A small drill stand has one upright, on which the drill's carriage slides and a bracket is clamped.

- Foot: stands in a 25.3 mm bore, 53.5 mm deep, whose floor is 2.5 mm above the bench. Screws press on its side.
- Carriage: two 25.3 mm bores slide on it, over 100 mm of length. Play 0.05 to 0.1 mm.
- Bracket: a slit 25.3 mm bore, 22 mm high, clamps directly above the carriage.
- The carriage's underside must reach at least 242 mm above the bench, with the bracket fully on the column.
- A moulded cap will plug the top end.
- Load: 110 Nm of bending and 0.9 kN of pull.
- At most 0.45 kg.
- Handled often, in a damp garage; the sliding face must not rust.
- 50,000 a year.

Carriage and bracket are 122 mm high together, so the top must stand at least 364 mm above the bench. A length of 390 mm puts it at 392.5 mm.

A solid bar of this size would weigh 1.5 kg, so it is a tube. The nearest stock is 25.4 mm with a 1.8 mm wall, in S235. Centreless grinding takes it to 25.23 mm, which leaves 0.07 mm of play in the bores before plating, and gives a true sliding face. Chrome keeps off rust.

The ground tube has a section modulus of 698 mm³, so 110 Nm gives 158 MPa, below the 235 MPa yield. Its mass is 0.39 kg. Its 21.8 mm bore takes the cap.

Each end tapers by 0.3 mm on the radius over the last 1 mm, so the close bores slide on without catching. Both ends are the same, and the tube can go in either way up.

The part in FreeCAD (millimetres):

```python
"""Column. It stands on z = 0, the floor of the foot's bore, 2.5 mm above the bench."""

import FreeCAD as App
import Part
from FreeCAD import Vector

TUBE_D, BORE = 25.4, 25.3  # the column is ground from the nearest stock tube, 1 inch
COLUMN_D, COLUMN_L = BORE - 0.07, 390
COLUMN_WALL = 1.8
COLUMN_LEAD = 0.3
COLUMN_LEAD_L = 1
COLUMN_ID = TUBE_D - 2 * COLUMN_WALL


def column_outline():
    """(r, z) of the ground face, with a lead at each end for the bores that slide on."""
    r = COLUMN_D / 2
    return [(r - COLUMN_LEAD, 0), (r, COLUMN_LEAD_L), (r, COLUMN_L - COLUMN_LEAD_L), (r - COLUMN_LEAD, COLUMN_L)]


outline = [(COLUMN_ID / 2, 0), *column_outline(), (COLUMN_ID / 2, COLUMN_L)]
points = [Vector(r, 0, z) for r, z in outline]
profile = Part.Face(Part.makePolygon(points + points[:1]))

result = profile.revolve(Vector(0, 0, 0), Vector(0, 0, 1), 360)
Part.show(result)
```
